This is the equipment floor inside a drone's body tube. It slides in from the nose. The tube is 97 mm wide inside at that height, and motor leads run along its walls under the tray and rise there at y −222. At the tray's height a nut strip 3 mm thick is bonded to each side wall, from y 12 to 120. With y 0 in the middle of the tube and the nose at −y, M3 standoffs hold the tray at x ±26.5, y −100, −57, 60 and 163. The front bulkhead has a slot 37 wide and 2.6 high, from y −250 to −242. Boards sit on M3 patterns: 64 x 50 at y −186, 39 square at −130, 70 square at −62. A dock 57 mm wide, 63 at its screw ears, stands from y 33 to 168 with a 410 g battery. Leads come up through a field of 66 x 46 at y 3, and others pass at x ±34, y −130. Allow for 3 g in a landing. Keep it insulating. Sixty a year.

Flat, insulating and wanted in sixties: I rout it from 2 mm phenolic laminate, with all holes drilled in the same set-up.

The outline has three widths. A 36 mm tongue enters the bulkhead's slot with 0.3 mm of play above and below, and holds the nose end without screws; beside it the leads have room to rise. The boards' deck is 88 mm wide, which clears each wall by 4.5 mm as the tray slides in, and the nut strips beside its last 24 mm by 1.5 mm. Behind y 36 only the dock needs support, and 64 mm is enough.

Openings pass the leads at the places given. Others under the boards and the battery take out weight. Beside the battery's opening two rails of 13 mm remain. At 3 g each carries 6 N over 103 mm: 155 N mm on 8.7 mm³ is 18 MPa, well within the laminate's strength. All corners have a 3 mm radius, which a router bit leaves anyway.

The part in CadQuery (millimetres):

```python
"""Tray."""

import cadquery as cq

M3_CLEAR = 3.4
TRAY_T, TRAY_R = 2, 3
TRAY_STEPS = [(36, -249, -216), (88, -216, 36), (64, 36, 169)]  # width, from, to: the tongue for the front bulkhead, the boards' deck, the battery's
STANDOFF_X = 26.5
STANDOFF_YS = (-100, -57, 60, 163)
BAY_Y = -186
BAY_HOLES = (64, 50)
PILOT_Y = -130
PILOT_HOLES = (39, 39)
POWER_Y = -62
POWER_HOLES = (70, 70)
WELL_Y, SIDE_WAY_X = 3, 34  # openings for leads: the large one in the middle, and one at each side of the deck
TRAY_WINDOWS = [(0, BAY_Y, 46, 44), (0, PILOT_Y, 26, 32), (-SIDE_WAY_X, PILOT_Y, 9, 16), (SIDE_WAY_X, PILOT_Y, 9, 16), (0, POWER_Y - 14, 50, 34), (0, POWER_Y + 20, 40, 22), (0, WELL_Y, 66, 46), (0, 100, 38, 100)]


def corners(pitch, y=0):
    """Four places on a rectangle about (0, y)."""
    return [(sx * pitch[0] / 2, y + sy * pitch[1] / 2) for sx in (-1, 1) for sy in (-1, 1)]


def tray_holes():
    return [(s * STANDOFF_X, y) for y in STANDOFF_YS for s in (-1, 1)] + corners(BAY_HOLES, BAY_Y) + corners(PILOT_HOLES, PILOT_Y) + corners(POWER_HOLES, POWER_Y)


def plate(x, y, width, length):
    return cq.Workplane("XY").center(x, y).rect(width, length).extrude(TRAY_T)


tray = cq.Workplane("XY")
for width, start, end in TRAY_STEPS:
    tray = tray.union(plate(0, (start + end) / 2, width, end - start))
tray = tray.edges("|Z").fillet(TRAY_R)

for x, y, width, length in TRAY_WINDOWS:
    tray = tray.cut(plate(x, y, width, length).edges("|Z").fillet(TRAY_R))

tray = tray.cut(cq.Workplane("XY").pushPoints(tray_holes()).circle(M3_CLEAR / 2).extrude(TRAY_T))

result = tray
```
